This part holds a mower's blade motor and hangs on the lift's links. It also closes the dry side against wet grass.

Datum: the motor's axis, its mounting face as z = 0; x forward, y left.
- Motor: 57 x 60 mm, standing upward, with a 21.8 mm spigot 1.5 mm deep below and four M4 threads at radius 19, at 45°. The joint must be watertight.
- Link pins: 6 mm, across at x = 42, z = 67 and 97. They turn in this part. The links start at y = ±27.4; a yoke needs y = ±8 free at the upper pin.
- Deck shield: flat top at z = -3, three screws from below at radius 35.5, at 60°, 180° and 300°.
- A rubber boot's bead, 2.4 mm thick, lies on the shield at z = 1, radius 49 to 55, and needs squeezing to 2 mm.
- A plate edge stands at x = -35, z = 57 to 60. It stays in place while this part sinks by up to 20 mm and rises by up to 35 mm.
- Worst load: 136 N fore and aft at z = -27.
- 50,000 a year.

The stone load acts 94 mm below the lower pin, so the cheeks that reach up to the pins must bear 136 x 94 = 12.8 N m. Each is about 25 mm deep and 3 mm thick at that pin. Less the hole, this gives near 30 MPa, which PP-GF30 carries, and that material takes up no water and keeps its fit.

A 3 mm floor takes the motor, with a groove for a 2 mm O-ring outside its screws. The foot of each cheek starts at x = 15, which keeps it 0.2 mm outside this groove; from x = 14 it would jut 0.3 mm into it. A tube round the motor, tapering to a wall of about 2 mm, stiffens the floor and stays clear of the plate behind. A cross wall, about 3 mm thick at its foot and 1.8 mm at its top, ties the cheeks in front.

Outside the floor the section steps up to a flange at z = 3, which presses the boot's bead against the shield. The shield's three screws thus clamp the seal too.

Tube and cheeks stand along the mould's pull; two slides, one from each side with two pins, form the 6.2 mm pivot holes.

The model, in build123d:

```python
"""Motor carrier. Here the motor's mounting face lies at z = 67, not 0; x and y are as in the brief."""

import math
from build123d import *

CUT = Mode.SUBTRACT
FAR = 300
DRAFT = 1
PILOT, CLEAR, BOSS = 3.2, 4.5, 8.5                   # for 4 mm thread-forming screws
DISC_X = 165
CARRIER_Z = 64
SHIELD_SCREW_R = 35.5
MOTOR = (57, 60)
MOTOR_SCREW_R = 19
PIVOT_X = 207
PIVOT_Z = (134, 164)
PIN_D = 6
TOWER = (252, 314, -27, 27)


def polar(r, angle):
    return r * math.cos(math.radians(angle)), r * math.sin(math.radians(angle))


def circle_of(r, count, start=0):
    return [polar(r, start + 360 * k / count) for k in range(count)]


def oblong(x0, x1, y0, y1, r=0):
    return [(x0, y0, r), (x1, y0, r), (x1, y1, r), (x0, y1, r)]


def outline(corners, grow=0, z=0):
    """A closed wire through corners (x, y, radius), moved outward by grow. A radius shrinks to the room that it has."""
    count, spots = len(corners), [Vector(c[0], c[1], z) for c in corners]
    hand = math.copysign(1, sum(a.cross(b).Z for a, b in zip(spots, spots[1:] + spots[:1])))
    ways = [(spots[(k + 1) % count] - spots[k]).normalized() for k in range(count)]
    turns = [math.atan2(ways[k - 1].cross(ways[k]).Z, ways[k - 1].dot(ways[k])) for k in range(count)]
    outs = [(ways[k - 1] + ways[k]).cross(Vector(0, 0, hand)).normalized() for k in range(count)]
    spots = [p + out * (grow / math.cos(turn / 2)) for p, out, turn in zip(spots, outs, turns)]
    convex = [math.copysign(1, turn * hand) for turn in turns]
    wanted = [max(c[2] + s * grow, 0.3) * math.tan(abs(t) / 2) if len(c) > 2 and c[2] else 0 for c, s, t in zip(corners, convex, turns)]
    room = [min(1, 0.97 * (spots[k] - spots[k - 1]).length / (wanted[k] + wanted[k - 1] + 1e-9)) for k in range(count)]
    reach = [wanted[k] * min(room[k], room[(k + 1) % count]) for k in range(count)]
    edges = []
    for k, p in enumerate(spots):
        leave = p + ways[k] * reach[k]
        if reach[k]:
            edges.append(Edge.make_three_point_arc(p - ways[k - 1] * reach[k], p - outs[k] * (convex[k] * reach[k] * math.tan(abs(turns[k]) / 4)), leave))
        edges.append(Edge.make_line(leave, spots[(k + 1) % count] - ways[k] * reach[(k + 1) % count]))
    return Wire(edges)


def sketch(corners, grow=0, at=Plane.XY):
    return at * Face(outline(corners, grow))


def stack(corners, levels):
    """A solid through an outline at several levels (z, grow)."""
    return Solid.make_loft([outline(corners, grow, z) for z, grow in levels], ruled=True)


def slab(corners, z0, z1, grow=0, draft=DRAFT):
    """An outline at z0, drawn to z1 and narrowing by the draft."""
    return stack(corners, [(z0, grow), (z1, grow - abs(z1 - z0) * math.tan(math.radians(draft)))])


def across(profile, y0=-FAR, y1=FAR, grow=0):
    """A side profile (x, z, radius) drawn across from y0 to y1."""
    return Solid.extrude(sketch(profile, grow, Plane.XZ.offset(-y0)), (0, y1 - y0, 0))


def rod(a, b, d, d_end=None):
    """A cylinder or cone from a to b."""
    way = Vector(b) - Vector(a)
    at = Plane(a, z_dir=way)
    return Solid.make_cone(d / 2, d_end / 2, way.length, at) if d_end and d_end != d else Solid.make_cylinder(d / 2, way.length, at)


def post(spot, root, tip, d, draft=DRAFT):
    """An upright boss or cored hole, d across at its tip."""
    return rod((*spot[:2], root), (*spot[:2], tip), d + 2 * abs(tip - root) * math.tan(math.radians(draft)), d)


def bore(spot, z0, z1, d):
    return post(spot, z0, z1, d, 0)


def pilot(spot, mouth, bottom, d=PILOT):
    """A cored hole for a thread-forming screw, d across at 5 deep."""
    return post(spot, mouth, bottom, d - 2 * (abs(bottom - mouth) - 5) * math.tan(math.radians(0.6)), 0.6)


def rib(a, b, root, tip, t=1.5, draft=0.6):
    """An upright rib from a to b, t thick at its tip."""
    a, b = Vector(*a[:2]), Vector(*b[:2])
    n = (b - a).normalized().cross(Vector(0, 0, t / 2))
    return slab([(p.X, p.Y) for p in (a - n, b - n, b + n, a + n)], tip, root, draft=-draft)


def seal_groove(seal, face, way=-1):
    """For an O-ring (radius, cord, depth of its groove) in a level face."""
    ring, cord, depth = seal
    return turned(oblong(ring - cord / 2, ring + 0.8 * cord, face + way * depth, face - way * 0.01))


def section(profile):
    """The sketch (r, z, radius) of a round piece."""
    return sketch(profile, at=Plane.XZ)


def turned(profile, spot=(0, 0)):
    return Solid.revolve(section(profile), 360, Axis.Z).translate((*spot[:2], 0))


def mirrored(*shapes):
    return [copy for shape in shapes for copy in (shape, shape.mirror(Plane.XZ))]


LUG_X = PIVOT_X - DISC_X
MOTOR_SEAL = (25.5, 2, 1.55)    # O-ring: radius, cord, depth of its groove
BEAD_Z = (68, 70)    # the bellows' bead is squeezed between shield and carrier

z, r, side = CARRIER_Z, MOTOR[0] / 2, TOWER[3]
with BuildPart() as carrier:
    revolve(section([(11, z), (48, z), (48.3, BEAD_Z[1]), (56, BEAD_Z[1]), (56, BEAD_Z[1] + 2.6), (45.8, BEAD_Z[1] + 2.6), (45.5, z + 3),
                     (r + 3.6, z + 3), (r + 2.9, 122), (r + 1, 122), (r + 0.3, z + 3), (11, z + 3)]), Axis.Z)
    add(seal_groove(MOTOR_SEAL, z + 3), mode=CUT)
    # the cheeks' feet start just outside the motor seal's groove
    cheek = across([(15, z + 2), (39.6, z + 2), (39.6, BEAD_Z[1] + 2), (LUG_X + 7.2, BEAD_Z[1] + 2), (LUG_X + 6.2, PIVOT_Z[1] + 7, 6), (LUG_X - 7, PIVOT_Z[1] + 7, 6), (19, 120)], 15, 30)
    add(mirrored((cheek & rib((10, side - 2), (70, side - 2), z, 175, 2.4, 0.52)).cut(post((0, 0), 125, z + 3, 2 * r + 2.4, 0.3))))
    add([rib((39.5, -side + 2), (39.5, side - 2), z + 2, 126, 1.8), *(post(spot, z + 2, z + 14, BOSS) for spot in circle_of(SHIELD_SCREW_R, 3, 60))])
    add([pilot(spot, z - 1, z + 12) for spot in circle_of(SHIELD_SCREW_R, 3, 60)] + [bore(spot, z - 1, z + 4, CLEAR) for spot in circle_of(MOTOR_SCREW_R, 4, 45)], mode=CUT)
    add([rod((LUG_X, -40, at), (LUG_X, 40, at), PIN_D + 0.2) for at in PIVOT_Z], mode=CUT)

result = carrier.part
```
